Supply cables reach a robot from its track's cable chain and cross a shelf to two connection boxes. They must lie in order, in two layers, without sliding off. The shelf is 210 mm wide and has four M8 threads in a 120 x 250 rectangle, the long side along the shelf. From the rectangle's centre, the first box begins 200 mm away and the shelf ends 258 mm away on the other side. Sleeves 20 mm across and 54 long stand over the threads and separate the layers, and one long screw holds each stack. The load is the cables' weight, and edges mustn't cut their jackets as the carriage shakes. With two per robot, 800 are wanted each year.

A shallow channel keeps cables in line and is quick to make: 3 mm S235 sheet, cut by laser, bent up along both sides and powder coated. The coating also covers the cut edges, but it draws thin over sharp corners and can't be trusted to guard a jacket that rubs there. So the edges at the tray's ends and along the tops of its sides have a 1 mm radius on both faces of the sheet, brushed on round the outline of the flat blank before bending and coating. The holes aren't brushed: sleeves and screw heads cover them, and a 1 mm radius there would leave a 13 mm head a seat 1 mm wide instead of 2.

The channel is 200 wide, 5 mm inside the shelf's edge on each side, and 390 long. It stops 25 mm before the first box, so the cables can bend toward their connectors. At the outer end it stops 43 mm inside the shelf's end.

The layers repeat every 57 mm, one sleeve and one sheet. Sides 42 high leave a 15 mm slot below the next tray, through which a thin cable can leave sideways. Four 9 mm holes match the shelf's threads, and the floor is clamped flat between shelf and sleeve or under a screw head. Both layers use the same tray.

The part in CadQuery (millimetres):

```python
"""Cable tray. Its underside lies on z = 0, and the centre of its four holes at x = -780, y = -315; y runs along the shelf, toward the boxes."""

import cadquery as cq

CLEAR = {3: 3.2, 4: 4.5, 5: 5.5, 6: 6.6, 8: 9, 10: 11, 12: 13.5, 16: 17.5, 20: 22, 24: 26}


def grid(us, vs):
    return [(u, v) for u in us for v in vs]


BOX_X = -780


def bend_radius(sheet):
    return 1.5 * sheet


TRAY_SHEET, TRAY_HALF, TRAY_HEIGHT, TRAY_FROM, TRAY_TO = 3, 100, 42, -530, -140  # two trays, one over the other, take the cables that come from the track
TRAY_SPOTS = grid((BOX_X - 60, BOX_X + 60), (TRAY_FROM + 90, TRAY_TO - 50))

TRAY_EDGE = 1  # radius brushed round the flat blank's outline, where jackets rub; the holes keep their full seats for the screws' heads

left, right = BOX_X - TRAY_HALF, BOX_X + TRAY_HALF
inner = bend_radius(TRAY_SHEET)
outer = inner + TRAY_SHEET

tray = (
    cq.Workplane("XZ", origin=(0, TRAY_TO, 0))
    .moveTo(left, TRAY_HEIGHT)
    .lineTo(left, outer)
    .tangentArcPoint((outer, -outer))
    .lineTo(right - outer, 0)
    .tangentArcPoint((outer, outer))
    .lineTo(right, TRAY_HEIGHT)
    .lineTo(right - TRAY_SHEET, TRAY_HEIGHT)
    .lineTo(right - TRAY_SHEET, outer)
    .tangentArcPoint((-inner, -inner))
    .lineTo(left + outer, TRAY_SHEET)
    .tangentArcPoint((-inner, inner))
    .lineTo(left + TRAY_SHEET, TRAY_HEIGHT)
    .close()
    .extrude(TRAY_TO - TRAY_FROM)
)

screws = cq.Workplane("XY").pushPoints(TRAY_SPOTS).circle(CLEAR[8] / 2).extrude(TRAY_SHEET)
tray = tray.cut(screws)

tray = tray.edges("<Y or >Y or (|Y and >Z)").fillet(TRAY_EDGE)  # both ends, and the tops of the sides

result = tray
```
